- Removable inner part of a split wheel rim on a delivery robot. With it off, the tyre must slide away while the hub motor stays shut.
- Datum: the joint face on the hub, with distances measured toward the robot.
- Hub: a drum of 134 mm diameter passes through this part and goes on 23 mm past the joint. The joint face is flat from 134 to 165 mm and has six M4 threads on a 151 mm circle.
- Tyre 10 × 2.70-6.5 with an inner tube: bead seat 165 mm in diameter, bead held sideways from 16 mm on, up to a diameter of 178 mm.
- The tube needs a bed without gaps; its valve leaves through the hub's half.
- At 2.5 bar the bead pushes sideways with about 3.4 kN: the air bears on the tyre's side from the 165 mm seat to its widest place, 211 mm across.
- Wet roads, salt.
- 80 a year.

All the working faces are round and share one axis, so I turn the ring from thick 6061-T6 tube, with the bead seat and the register cut in one chucking. Black anodising guards it against salt.

The bed is a 165 mm cylinder, 16 mm long with a 2.5 mm wall, ending in a flange 3.5 mm thick and 178 mm across. It butts squarely on the hub, so the tube finds no gap.

At the joint a 3 mm web runs inward to a bore of 134.2 mm. That bore centres the ring on the drum and still slides off over the closed motor.

Six 4.5 mm holes take M4 screws from the robot's side. The bead's push is 3.4 kN / 6 = 570 N per screw. It lands on the flange, 10 mm outside the screws, and the web levers on its inner edge, 8 mm inside them, so a screw sees at most 570 N × 18 / 8 = 1.3 kN. A stainless M4 of class 70, tightened to 2 N m, clamps with about 2.5 kN and holds that. Their 7 mm heads sit in the hollow behind the web, 1 mm clear of the wall.

The tube keeps its air when the joint opens, so whoever loosens the screws on a pumped tyre has the ring thrown off with 3.4 kN. The flange's back, in sight beside the screws, therefore says "LET AIR OUT FIRST" in letters 4 mm high and 0.3 mm deep. They are engraved ahead of the anodising, so that it guards them too, and then filled with white paint, as black letters on black are easily missed.

CAD program (CadQuery, mm):

```python
"""Rim ring. Z = 0 is the tyre's middle; the joint face lies at z = -4, and the robot toward -Z."""

import math
import cadquery as cq

CLEAR = {2.2: 2.4, 3: 3.4, 4: 4.5, 5: 5.5, 8: 9}  # clearance holes
RIM_D, RIM_HALF, FLANGE_D, FLANGE_T = 165, 20, 178, 3.5  # 6.5 inch rim
RIM_WALL, SPLIT_Z, RIM_WEB, RIM_PLAY = 2.5, -4, 3, 0.2  # the bed parts beside the valve; with the ring off, the tyre slides off the shut motor
RIM_SCREWS = 6
RIM_PCD = 151
RIM_FACE = RIM_HALF + FLANGE_T
DRUM_D = 134
LEAD_IN = 0.5
WARNING, LETTER_H, LETTER_DEEP = "LET AIR OUT FIRST", 4, 0.3  # engraved before anodising, then filled with white paint
BASELINE, ALONG = -0.3462, 0.009  # the letters' feet from the middle of the line, and their shift along it, for a font size of 1


def turned(profile):
    """A body of revolution about Z through (diameter, z)."""
    return cq.Workplane("XZ").polyline([(d / 2, z) for d, z in profile]).close().revolve()


GROOVE_D = RIM_D - 2 * RIM_WALL
RING_WEB_Z = SPLIT_Z - RIM_WEB
RING_OUTSIDE = [(RIM_D - 2 * LEAD_IN, SPLIT_Z), (RIM_D, SPLIT_Z - LEAD_IN), (RIM_D, -RIM_HALF), (FLANGE_D - 2, -RIM_HALF), (FLANGE_D, -RIM_HALF - 1)]
RING_BACK = [(FLANGE_D - 2, -RIM_FACE), (FLANGE_D, 1 - RIM_FACE)]
RING_HOLLOW = [(GROOVE_D + 2 * LEAD_IN, -RIM_FACE), (GROOVE_D, LEAD_IN - RIM_FACE), (GROOVE_D, RING_WEB_Z), (DRUM_D + RIM_PLAY, RING_WEB_Z)]
RING_BORE = [(DRUM_D + RIM_PLAY + 2 * LEAD_IN, SPLIT_Z), (DRUM_D + RIM_PLAY, SPLIT_Z - LEAD_IN)]


def letters(txt, size):
    """The letters as flat faces, from left to right, with their feet on the X axis."""
    text = cq.Compound.makeText(txt, size, 1, font="Arial", halign="left", valign="bottom")
    flat = cq.Compound.makeCompound(cq.Workplane(obj=text).faces("<Z").vals())
    return sorted(flat.clean().Faces(), key=lambda f: f.BoundingBox().xmin)  # clean joins each smooth curve into one edge


def letters_on_circle(txt, size, radius, deep):
    """Letters sunk below the XY plane along a circle, with the text's middle at -Y."""
    row = letters(txt + txt[0], size)  # the first letter again at the end gives the text's full width
    width = row[-1].BoundingBox().xmin - row[0].BoundingBox().xmin
    placed = []
    for letter in row[:-1]:
        x = letter.BoundingBox().center.x
        angle = math.degrees((x - width / 2 + ALONG * size) / radius)
        letter = letter.translate(cq.Vector(-x, BASELINE * size - radius, 0))
        letter = letter.rotate(cq.Vector(0, 0, 0), cq.Vector(0, 0, 1), angle)
        placed.append(cq.Solid.extrudeLinear(letter, cq.Vector(0, 0, -deep)))
    return cq.Compound.makeCompound(placed)


rim_ring = (
    turned([*RING_OUTSIDE, *RING_BACK[::-1], *RING_HOLLOW, *RING_BORE[::-1]])
    .copyWorkplane(cq.Workplane("XY", origin=(0, 0, SPLIT_Z)))
    .polarArray(RIM_PCD / 2, 180 / RIM_SCREWS, 360, RIM_SCREWS)
    .hole(CLEAR[4], RIM_WEB)
)

flange_back = cq.Plane(origin=(0, 0, -RIM_FACE), xDir=(-1, 0, 0), normal=(0, 0, -1))  # on the flange's back, read from the robot's side
warning = letters_on_circle(WARNING, LETTER_H / 0.7, (GROOVE_D + FLANGE_D) / 4, LETTER_DEEP)  # capitals are 0.7 of the font's size
rim_ring = rim_ring.cut(cq.Workplane(obj=warning.moved(cq.Location(flange_back))))

result = rim_ring
```
